The lower end of a pole-top fuse hangs on this part. Heights are from the foot of a porcelain insulator 65 mm in diameter, against whose front it lies.

- Two M8 legs, 36.4 mm to each side at height 22, pull it on with 1.5 kN each.
- On its front sits a hinge bracket, 41 wide, from height -7 to 43, with a contact strip on top; together they are 3.5 thick. Both have 5.2 mm holes at height 21, 7.5 to each side.
- The strip, 30 wide and 1 thick, must cross to the back at height -13 and run down to an M8 terminal stud at -36.
- The stud takes a conductor pull of 250 N backwards.
- Nothing hard may touch the glaze beside the plate itself.
- Outdoor use, 30,000 a year.

A flat blank is enough, since the bracket brings the bends. The U-bolt legs bend it about the line where it touches the porcelain: 1.5 kN x 36.4 mm over 51 mm of height gives 257 MPa at 5 mm thick. At 4 mm it would be about 400, so 5 mm S355 it is, zinc-coated.

The contact strip passes through a 33 x 10 mm window with rounded corners. In a 35 mm plate that would leave next to nothing, so the body is 58 wide there, with 12.5 mm of steel on each side. Below, it narrows to a 35 mm pad for the stud.

Two rivets hold bracket and strip. Their holes are countersunk on the porcelain side, deep enough for the heads to sit 0.3 mm below the face and stay off the glaze.

The model, in CadQuery:

```python
"""Lower plate."""

from math import radians, sin, tan
import cadquery as cq

seat_d = 65
seat_r = seat_d / 2
bow_t = 4.8
sleeve_t = 1.5
leg_y = seat_r + sleeve_t + bow_t / 2
plate_t = 5
wing_w = 22
wing_taper = 9
pad_w = 35
m8_hole = 9
lower_w, lower_u_z, lower_stud_z, window_z, window_h = 58, 22, -36, -13, 10
rivet_d, rivet_head, rivet_play, rivet_z, rivet_ys, rivet_sunk = 5, 9, 0.2, 21, (-7.5, 7.5), 0.3  # their heads stay off the glaze
lower_leaf_w = 30
bracket_z1 = 43

plane = cq.Workplane("YZ", origin=(seat_r, 0, 0))

side = [(lower_w / 2, bracket_z1), (lower_w / 2, window_z - 8), (pad_w / 2, window_z - 16)]
body = (
    plane.polyline(side + [(-y, z) for y, z in reversed(side)])
    .close()
    .extrude(plate_t)
    .edges("|X and (not (<Z or >Z))")
    .fillet(10)
    .edges("|X and >Z")
    .fillet(4)
)

# the tapered wings for its U-bolt and the pad of its terminal
tip = leg_y + wing_w / 2 / sin(radians(wing_taper))
root = tip * tan(radians(wing_taper))
wings = (
    plane.polyline([(tip, lower_u_z), (0, lower_u_z + root), (-tip, lower_u_z), (0, lower_u_z - root)])
    .close()
    .extrude(plate_t)
    .edges("|X and (<Y or >Y)")
    .fillet(wing_w / 2)
)
pad = (
    plane.center(0, (lower_u_z + lower_stud_z) / 2)
    .slot2D(lower_u_z - lower_stud_z + pad_w, pad_w, 90)
    .extrude(plate_t)
)
part = (
    body.union(pad)
    .union(wings)
    .edges("|X")
    .filter(lambda e: abs(e.Center().y) < leg_y)
    .sort(lambda e: abs(e.Center().z - lower_u_z))[:4]
    .fillet(plate_t / 2)
)

bolt_holes = (
    plane.pushPoints([(-leg_y, lower_u_z), (leg_y, lower_u_z), (0, lower_stud_z)])
    .circle(m8_hole / 2)
    .extrude(plate_t)
)
# the leaf passes through to the terminal
window = (
    plane.center(0, window_z)
    .rect(lower_leaf_w + 3, window_h)
    .extrude(plate_t)
    .edges("|X")
    .fillet(plate_t / 2)
)

result = (
    part.cut(bolt_holes)
    .cut(window)
    .copyWorkplane(cq.Workplane("ZY", origin=(seat_r, 0, rivet_z)))
    .pushPoints([(0, y) for y in rivet_ys])
    .cskHole(rivet_d + rivet_play, rivet_head + 2 * rivet_sunk, 90)
)
```
